This is the body that the hand holds on a fibre-cleaner pen. Positions are x from the capped pen's front, rearward; y and z are from its axis.

- A cartridge 13.5 mm square, with a 14.2 mm square back at x = 173.7 to 177.5, goes in from the rear. It slides 35 mm forward for long reach and must stop within 0.6 mm beyond that. Its front corners start at x = 95.
- Its 7.2 mm nozzle runs out at the front; the nose must end between x = 44.5 and 57.
- A latch on the -y side has a 3.8 mm wide button and ears 7.2 mm wide, at x = 168.6 to 170.5, out to y = -8.4. Pressed, they drop at least 1.2 mm. They carry 20 N in both positions.
- A 3.8 mm wide barb, rear face at x = 175, limits rearward travel to 0.3 mm.
- The reel at x = 126 must be visible from +z.
- A cord's 1.3 mm peg enters from +y at x = 56.3.

Limit: 20 mm across. 200,000 a year.

One ABS injection moulding, open at the rear, needs no joint along its length. It is 17 mm square with 2 mm chamfers. The bore is 14.8 mm at the rear and narrows by 0.25 degrees a side, so that a long polished core draws out; the main wall grows from 1.1 to 1.6 mm.

At x = 59.4 the bore's corners close in and stop the cartridge 0.6 mm after the front latch position. The nose ends at x = 51.5 with a 7.4 mm guide for the nozzle.

A 4.2 mm slot passes the button. Two notches, 7.8 mm wide and 35 mm apart, take the ears, which overlap the slot by 1.5 mm a side. At 20 N the rear notch sees about 20/(2 x 1.5 x 0.7) = 10 MPa. The slot ends at x = 175.3, where it stops the barb.

Finger scallops 0.5 mm deep mark both notches, and a 12 x 4 mm window shows the reel.

CAD program (CadQuery, mm):

```python
"""Housing."""

import math
import cadquery as cq

PLAY = 0.2
CORE_DRAFT = 0.25
EXTENSION = 35  # from notch to notch: the nozzle reaches 37 or 72
LENGTH, SIDE, CORNER = 178, 17, 2
HALF = SIDE / 2
NOSE_X, BODY_X, NOSE_D = 51.5, 59, 8.3
ROOM, ROOM_CORNER, ROOM_X = 14.8, 1.15, 59.4  # bore at the open rear, and its front shoulder
FLUTE_X, FLUTE_W, FLUTE_DEPTH = (60.5, 171), 9, 0.4
WINDOW_X, WINDOW_L, WINDOW_W = 125, 12, 4
SLOT_X, SLOT_W = (121, 175.3), 4.2
NOTCH_X, NOTCH_L, NOTCH_W = 169.5, 2.2, 7.8
SCALLOP_X, SCALLOP_L, SCALLOP_DEPTH = 168.7, 8, 0.5
CHEVRON_X, CHEVRON_PITCH, CHEVRON_W, CHEVRON_H, MARK_DEPTH = 59.6, 5, 3, 10, 0.25
NOZZLE_D = 7.2
PEG_X = (20.5, 56.3)
PEG_D = 1.3


def across(x):
    """The plane across the pen at x, drawn in y and z; it faces the rear."""
    return cq.Workplane("YZ", origin=(x, 0, 0))


def flank(y):
    """The plane along the pen at y, drawn in x and z; it faces the button's side."""
    return cq.Workplane("XZ", origin=(0, y, 0))


def octagon(side, corner):
    """The corners of a square with its corners cut off"""
    h = side / 2
    c = h - corner
    return [(h, -c), (h, c), (c, h), (-c, h), (-h, c), (-h, -c), (-c, -h), (c, -h)]


def arc_radius(chord, depth):
    return chord ** 2 / (8 * depth) + depth / 2


def housing_bore():
    """The room for the cartridge, the shoulder that stops its extension, and the nozzle's guide"""
    guide = 2.5
    room = (
        across(LENGTH)
        .polyline(octagon(ROOM, ROOM_CORNER)).close()
        .extrude(ROOM_X - LENGTH, taper=CORE_DRAFT)
    )
    shoulder = (
        across(NOSE_X + guide)
        .polyline(octagon(8.4, 1.8)).close()
        .workplane(offset=BODY_X - NOSE_X - guide)
        .polyline(octagon(13.6, 2.2)).close()
        .workplane(offset=ROOM_X - BODY_X)
        .polyline(octagon(13.7, 2.2)).close()
        .loft(ruled=True)
    )
    nozzle_guide = across(NOSE_X).circle((NOZZLE_D + PLAY) / 2).extrude(guide)
    return room.union(shoulder).union(nozzle_guide)


def mouth_point(angle):
    return (NOSE_D / 2 * math.cos(angle), NOSE_D / 2 * math.sin(angle))


body = across(BODY_X).polyline(octagon(SIDE, CORNER)).close().extrude(LENGTH - BODY_X)

# the nose runs from the eight faces to a round mouth
flat = math.atan(1 - CORNER / HALF)
mouth = across(NOSE_X).moveTo(*mouth_point(-flat))
for quarter in range(4):
    angle = quarter * math.pi / 2
    mouth = (
        mouth
        .threePointArc(mouth_point(angle), mouth_point(angle + flat))
        .threePointArc(mouth_point(angle + math.pi / 4), mouth_point(angle + math.pi / 2 - flat))
    )
nose = (
    mouth.close()
    .workplane(offset=BODY_X - NOSE_X)
    .polyline(octagon(SIDE, CORNER)).close()
    .loft(ruled=True)
)
housing = body.union(nose).cut(housing_bore())

# Finger flutes
radius, run = arc_radius(FLUTE_W, FLUTE_DEPTH), FLUTE_X[1] - FLUTE_X[0] - FLUTE_W
diagonal = radius * math.sqrt(0.5)
flute = (
    cq.Workplane("XZ", origin=(sum(FLUTE_X) / 2, 0, HALF + radius - FLUTE_DEPTH))
    .moveTo(-run / 2 - radius, 0)
    .threePointArc((-run / 2 - diagonal, diagonal), (-run / 2, radius))
    .lineTo(run / 2, radius)
    .threePointArc((run / 2 + diagonal, diagonal), (run / 2 + radius, 0))
    .close()
    .revolve(360, (0, 0, 0), (1, 0, 0))
)
housing = housing.cut(flute).cut(flute.mirror("XY"))

window = (
    cq.Workplane("XY", origin=(WINDOW_X, 0, HALF))
    .slot2D(WINDOW_L, WINDOW_W)
    .extrude(-CORNER)
)
housing = housing.cut(window)

# Latch slot, with a notch, a scallop and a raised index mark for each reach
slot = (
    flank(-HALF)
    .moveTo(sum(SLOT_X) / 2, 0)
    .rect(SLOT_X[1] - SLOT_X[0], SLOT_W)
    .extrude(-CORNER)
)
notches = (
    flank(-HALF)
    .pushPoints([(NOTCH_X, 0), (NOTCH_X - EXTENSION, 0)])
    .rect(NOTCH_L, NOTCH_W)
    .extrude(-CORNER)
)
housing = housing.cut(slot.union(notches))

radius = arc_radius(SCALLOP_L, SCALLOP_DEPTH)
for x, way in ((SCALLOP_X, 1), (SCALLOP_X - EXTENSION, -1)):
    scallop = (
        cq.Workplane("XY", origin=(x, SCALLOP_DEPTH - HALF - radius, -HALF))
        .circle(radius)
        .extrude(SIDE)
    )
    mark = (
        flank(SCALLOP_DEPTH - HALF)
        .polyline([(x, way * 4.3), (x - 1, way * 6.1), (x + 1, way * 6.1)]).close()
        .extrude(MARK_DEPTH, both=True)
    )
    housing = housing.cut(scallop).union(mark)

w, h = CHEVRON_W, CHEVRON_H / 2
chevron = (
    flank(-HALF)
    .polyline([(0, 0), (w, h), (2 * w, h), (w, 0), (2 * w, -h), (w, -h)]).close()
    .extrude(-MARK_DEPTH)
)
for x in (CHEVRON_X, CHEVRON_X + CHEVRON_PITCH):
    housing = housing.cut(chevron.translate((x, 0, 0)))

# hole for the tether's peg
peg_hole = flank(HALF).moveTo(PEG_X[1], 0).circle(PEG_D / 2).extrude(HALF)
housing = housing.cut(peg_hole)

result = housing
```
